Two folding blades are carried by a hub on a drone's motor; this is its lower half. Datum: centre of the face on the motor, z up.
- Motor: 10 mm spigot, 3 high; flat face to radius 22, falling away beyond; four M3 × 12 screws on a 31 mm circle, on the diagonals, 6 mm into the motor.
- Steel pivot sleeves at x ±35.5: 10.04 mm, pressed in from below over 4.7 mm, with a 13 mm flange 1.5 thick.
- Blade roots, 26.6 mm across, turn above on 24 mm washers. A 16 × 2 O-ring under each lower washer gives friction; 0.2 mm stays free there.
- An upper member lies 10.2 mm above this part's blade face.
- Blades stop about 95° either side of spread.
- Each blade pulls outward with 2.7 kN, shared with the upper member.
- Spray; 1,500 a year.

Both pivots and the centre bore decide the propeller's balance, so this is milled from 6061-T6 bar and all three are reamed in one set-up.

The middle is 9.5 mm high. With the screw heads sunk 3.5 mm, the M3 × 12 screws reach 6 mm into the motor. Toward the tips the underside rises and leaves 5 mm, enough for the 4.7 mm press length. A blade pulls about midway between the two hub members, so this half takes about half of it, and the section through the pivot sees 1,350 / 84 = 16 MPa. It can't hold a blade alone: the whole pull, 8.1 mm above the middle of that section, could bend it with 2,700 × 8.1 / 67 = 326 MPa, past the 275 MPa at which 6061-T6 yields. The propeller must never turn without the upper member.

The tips are round, 27 mm wide, and back the full 24 mm washers. A groove 1.4 mm deep holds each O-ring. With the 0.2 mm free above, the 2 mm cord is squeezed to 1.6 mm, which presses the blade upward and gives the friction.

Four posts, 7 mm high, rise beside the middle and stop the folded blades. They stay 3.2 mm below the upper member. Two scallops in the sides take out weight.

CAD program (build123d, mm):

```python
"""Lower hub. Its origin is in the foot that stands on the motor."""

import functools
import math
from build123d import *

LEAD_IN = 0.3  # chamfer where the pivot sleeves are pressed in
CORNER_R = 4.2  # inside corners, for an 8 mm cutter
CLEAR = {2: 2.4, 2.5: 2.9, 3: 3.4, 4: 4.5, 5: 5.5}  # clearance holes
DIAGONALS = (45, 135, 225, 315)
CENTRE_D = 10
HUB_SCREW_R = 15.5
PIVOT_X = 35.5
HUB_END_R = 13.5
HUB_H, HUB_TIP_T = 9.5, 5
HUB_FOOT_X, HUB_SLOPE_X = 17, 38
HUB_BLOCK_X, HUB_BLOCK_Y = 20.5, 15
POST_W, POST_L, POST_H = 4.5, 8.5, 7
POST_BACK_W = 7  # thicker toward the line through the pivots
HUB_SINK_D, HUB_SINK = 6, 3.5
SCALLOP_R, SCALLOP_DEPTH = 6.5, 4
PIVOT_D = 10
PIVOT_GRIP = 4.7
PIVOT_SINK_D = 13.5
FRICTION_GROOVE = 1.4
FRICTION_RS = (7.8, 10.4)  # its groove in the lower hub
UP = (Align.CENTER, Align.CENTER, Align.MIN)
DOWN = (Align.CENTER, Align.CENTER, Align.MAX)


def polar(radius, angle):
    return radius * math.cos(math.radians(angle)), radius * math.sin(math.radians(angle))


def spots(radius, angles=DIAGONALS):
    return [polar(radius, a) for a in angles]


def both_sides(*points):
    return [(x, side * y) for x, y in points for side in (1, -1)]


def corners(sketch, points):
    """The sketch's corners that lie nearest to the points."""
    return [sketch.vertices().sort_by_distance((x, y, 0))[0] for x, y in points]


PIVOTS = [(-PIVOT_X, 0), (PIVOT_X, 0)]
SCALLOP_SPOTS = both_sides((0, HUB_BLOCK_Y))


def all_round(*points):
    return both_sides(*points, *[(-x, y) for x, y in points])


@functools.cache
def hub_outline():
    with BuildSketch() as plan:
        SlotCenterToCenter(2 * PIVOT_X, 2 * HUB_END_R)
        Polygon(*[(x * s, y * s) for s in (1, -1) for x, y in ((HUB_BLOCK_X + 4, 12), (HUB_BLOCK_X, HUB_BLOCK_Y), (-HUB_BLOCK_X, HUB_BLOCK_Y), (-HUB_BLOCK_X - 4, 12))], align=None)
        fillet(corners(plan, all_round((HUB_BLOCK_X + 2, HUB_END_R))), CORNER_R)
    return plan.sketch


@functools.cache
def hub_posts():
    """The folded blades stop on these."""
    x, y = HUB_BLOCK_X, HUB_BLOCK_Y
    with BuildSketch() as plan:
        Polygon((x, y - POST_L), (x, y), (x - POST_W, y), (x - POST_BACK_W, y - POST_L), align=None)
        mirror(about=Plane.XZ)
        mirror(about=Plane.YZ)
    return plan.sketch


tip, end = HUB_H - HUB_TIP_T, PIVOT_X + HUB_END_R + 1
with BuildPart() as hub:
    extrude(hub_outline(), HUB_H)
    with BuildSketch(Plane.XZ):
        for side in (1, -1):
            Polygon(*[(side * x, z) for x, z in ((HUB_FOOT_X, 0), (end, 0), (end, tip), (HUB_SLOPE_X, tip))][::side], align=None)
    extrude(amount=HUB_BLOCK_Y + 1, both=True, mode=Mode.SUBTRACT)
    extrude(Pos(Z=HUB_H) * hub_posts(), POST_H, dir=(0, 0, 1))
    with Locations((0, 0, HUB_H)):
        Cylinder(CENTRE_D / 2, HUB_H, align=DOWN, mode=Mode.SUBTRACT)
        with Locations(*SCALLOP_SPOTS):
            Cylinder(SCALLOP_R, SCALLOP_DEPTH, align=DOWN, mode=Mode.SUBTRACT)
        with Locations(*spots(HUB_SCREW_R)):
            CounterBoreHole(CLEAR[3] / 2, HUB_SINK_D / 2, HUB_SINK, HUB_H + 1)
        with Locations(*PIVOTS):
            Cylinder(PIVOT_D / 2, HUB_H, align=DOWN, mode=Mode.SUBTRACT)
            with Locations((0, 0, -PIVOT_GRIP)):
                Cylinder(PIVOT_SINK_D / 2, HUB_H, align=DOWN, mode=Mode.SUBTRACT)
                Cone(PIVOT_D / 2 + LEAD_IN, PIVOT_D / 2, LEAD_IN, align=UP, mode=Mode.SUBTRACT)
    with BuildSketch(Plane.XY.offset(HUB_H)):  # grooves for the friction rings
        with Locations(*PIVOTS):
            Circle(FRICTION_RS[1])
            Circle(FRICTION_RS[0], mode=Mode.SUBTRACT)
    extrude(amount=-FRICTION_GROOVE, mode=Mode.SUBTRACT)

result = hub.part
```
